A terminal block hangs on its rail by this part, which also takes 720 A for one second from the block's copper bar into the rail; it snaps on by hand and must hold while a wire pulls with 80 N. With the rail's middle and top face as datum, the rail is 35 ± 0.3 mm wide and 27 mm over the webs, with flanges 1.0 or 1.5 mm thick and a mounting plate 7.5 mm down; the bar, 1.2 mm thick, has its underside 8.1 mm up and two slots of 2.5 × 1.9 mm at 6.3 and 10.1 mm to the right. Housing barbs lap the lower edge 1.2 mm up, and a release stud between 21 and 25 mm to the left, 1.6 to 3.4 mm down, draws the left grip outward by about 1.2 mm, until the part meets a housing stop 24 mm to the left and 0.6 to 5.2 mm up, 500,000 pieces a year being needed.

The part must be both spring and conductor, so it is low-tin phosphor bronze C50715: 35 % IACS and 620 MPa proof stress. A progressive die cuts it from 1.8 mm strip, and its arms bend in the plane of the sheet. It is then tinned.

Two pads land on the flanges while two jaws pull up from below. The free jaws are 34.1 mm apart at a 1.0 mm flange's lower edge, so a 34.7 mm rail still spreads them. The right jaw slopes 55° on a tight curl. The left has a 35° land for thin flanges, a 62° ramp for thick ones and a nearly flat nose that resists a pull.

The left jaw hangs on a long loop, 1.45 mm wide, that surrounds the stud. At full release, when the jaw's lobe lands on the housing's stop, I estimate 606 MPa, close to proof stress. The loop's sole stays 0.6 mm above the mounting plate.

Two 2.4 mm tabs fill the bar's slots and are staked into heads 0.4 mm high.

CAD program (FreeCAD, mm):

```python
"""Earth foot. The rail's middle lies at x = -16.6 and its top face at y = 1.2; x runs to the right, y up."""

import FreeCAD as App
import Part
from FreeCAD import Vector
from math import cos, radians, tan

RAIL_W = 35
RAIL_T = 1
RAIL_H = 7.5
RAIL_X = -16.6
RAIL_Y = 1.2
LEFT_JAW, RIGHT_JAW = (-1, 0.5, 35), (1, 0.55, 55)
LAND, STEP_W, STEP_H, NOSE, NOSE_SLOPE, NOSE_R = 0.25, 0.35, 0.65, 0.3, 5, 0.15
SOLE_Y = RAIL_Y - RAIL_H + 0.6  # the loop's sole is raised to clear the mounting plate
BAR_T = 1.2
BAR_Y = 10.5
BAR_UNDER = BAR_Y - BAR_T
FOOT_T = 1.8
BEAM_Y = 2.4
CORNER_R = 0.3
LOOP_X, LOOP_Y, LOOP_W, LOOP_RS, SOLE_W = -43.45, 12.3, 1.45, (8.8, 7.6), 1.6
TAB_XS, TAB_W, TAB_PLAY, HEAD_LAP, HEAD_H = (-6.5, -10.3), 2.4, 0.1, 0.25, 0.4


def jaw(side, grip, slope, under, radius=CORNER_R):
    """The corner of a jaw's slope that lies so far under the rail's edge."""
    return RAIL_X + side * (RAIL_W / 2 - under), RAIL_Y - RAIL_T - (under - grip) * tan(radians(slope)), radius


KNEE = jaw(*LEFT_JAW, LAND)
STEP = (KNEE[0] + STEP_W, KNEE[1] - STEP_H, NOSE_R)
JAW_TIP = (STEP[0] + NOSE, STEP[1] - NOSE * tan(radians(NOSE_SLOPE)), NOSE_R)
LOOP = [(-13.4, BAR_UNDER), (-17.8, 6.8, 2), (-26.6, 6.8, 1.2), (-30.6, LOOP_Y, LOOP_RS[1]), (LOOP_X, LOOP_Y, LOOP_RS[0]),
        (LOOP_X, SOLE_Y, 2.5), (-37.8, SOLE_Y, 2), (-34.3, -3, 5), JAW_TIP, STEP, KNEE, jaw(*LEFT_JAW, -0.4)]
LOOP_SLOT = [(-34.5, 1.4), (-36.3, 1.4), (-33.7, 6.4, 1), (-34.5, 7.9, 0.8), (-39.9, 7.7, 4.8), (-39.9, -0.3, 0.9),
             (-38.6, -0.3, 1), (-37.2, 0.2, 1), (-35.9, 0, 0.7), (-35.9, -2.1, 2), (-38.2, SOLE_Y + SOLE_W, 1.5),
             (-41.6, SOLE_Y + SOLE_W, 0.8), (-41.6, -1.3, 1), (LOOP_X + LOOP_W, -0.4, 1),
             (LOOP_X + LOOP_W, LOOP_Y - LOOP_W, LOOP_RS[0] - LOOP_W), (-31.35, LOOP_Y - LOOP_W, LOOP_RS[1] - LOOP_W),
             (-27.6, 5.7, 0.9), (-29.3, 4.7, 1.5), (-32.7, 2.9)]
PADS = [(-32.2, RAIL_Y), (-30.2, RAIL_Y), (-28.8, BEAM_Y, 1), (-13.8, BEAM_Y), (-13.6, 4.4), (-12, 4.4), (-11.8, BEAM_Y),
        (-3.2, BEAM_Y, 0.6), (-2.4, RAIL_Y), (-0.2, RAIL_Y)]
CURL_SLOT = [(0.1, 2), (-0.4, 2.9, 1), (-0.4, 5.1, 1), (5, 5.1, 3), (7.2, 7.2, 2.8), (12.9, 7.2, 4.3), (12.9, -0.8, 3.5),
             (6, -0.8, 0.75), (6, 0.8, 0.75), (10.7, 1.1, 2.2), (10.7, 4.6, 2), (8.4, 5.6, 0.8), (6.6, 3.2, 1),
             (4.7, 2.8, 0.5), (4.7, 1.4, 0.7), (3.1, 1.4, 0.7), (3, 2.9, 0.5), (1.6, 2.9, 0.5)]
CURL = [jaw(*RIGHT_JAW, -0.6), jaw(*RIGHT_JAW, 1.4, 0.6), (-0.8, -2, 1), (0.2, -2.9, 0.8), (4.9, -2.9), (5.4, -2.4),
        (14.6, -2.4, 5.5), (14.6, 9, 5.7), (6.5, 9, 3.5), (4.4, 6.6, 1.8), (-4.1, 6.6, 0.6), (-4.1, BAR_UNDER)]


def contour(corners):
    """A closed outline through the corners, each rounded by its radius."""
    points = [Vector(*c[:2]) for c in corners]
    radii = [(*c, CORNER_R)[2] for c in corners]
    edges = []
    starts, ends = [], []
    for i, (point, radius) in enumerate(zip(points, radii)):
        arriving = (point - points[i - 1]).normalize()
        leaving = (points[(i + 1) % len(points)] - point).normalize()
        half_turn = arriving.getAngle(leaving) / 2
        setback = radius * tan(half_turn)
        start = point - arriving * setback
        end = point + leaving * setback
        if i:
            edges.append(Part.LineSegment(ends[-1], start).toShape())
        if radius:
            middle = point + (leaving - arriving).normalize() * (radius / cos(half_turn) - radius)
            edges.append(Part.Arc(start, middle, end).toShape())
        starts.append(start)
        ends.append(end)
    edges.append(Part.LineSegment(ends[-1], starts[0]).toShape())
    return Part.Wire(edges)


def tab_corners(top):
    """Two tabs, whose rounded ends lead into the bar's slots."""
    tab = ((1, BAR_UNDER, 0), (1, top, CORNER_R), (-1, top, CORNER_R), (-1, BAR_UNDER, 0))
    return [(x + side * TAB_W / 2, y, radius) for x in TAB_XS for side, y, radius in tab]


outline = contour(LOOP + LOOP_SLOT + PADS + CURL_SLOT + CURL + tab_corners(BAR_Y))
plate = Part.Face(outline).extrude(Vector(0, 0, FOOT_T))

# Staking swells the tabs into their slots and spreads their heads
swells = [
    Part.makeBox(TAB_W + TAB_PLAY, BAR_T, FOOT_T + TAB_PLAY,
                 Vector(x - (TAB_W + TAB_PLAY) / 2, BAR_UNDER, -TAB_PLAY / 2))
    for x in TAB_XS
]
heads = [
    Part.makeBox(TAB_W + 2 * HEAD_LAP, HEAD_H, FOOT_T + 2 * HEAD_LAP,
                 Vector(x - TAB_W / 2 - HEAD_LAP, BAR_Y, -HEAD_LAP))
    for x in TAB_XS
]

result = plate.multiFuse(swells + heads).removeSplitter()
Part.show(result)
```
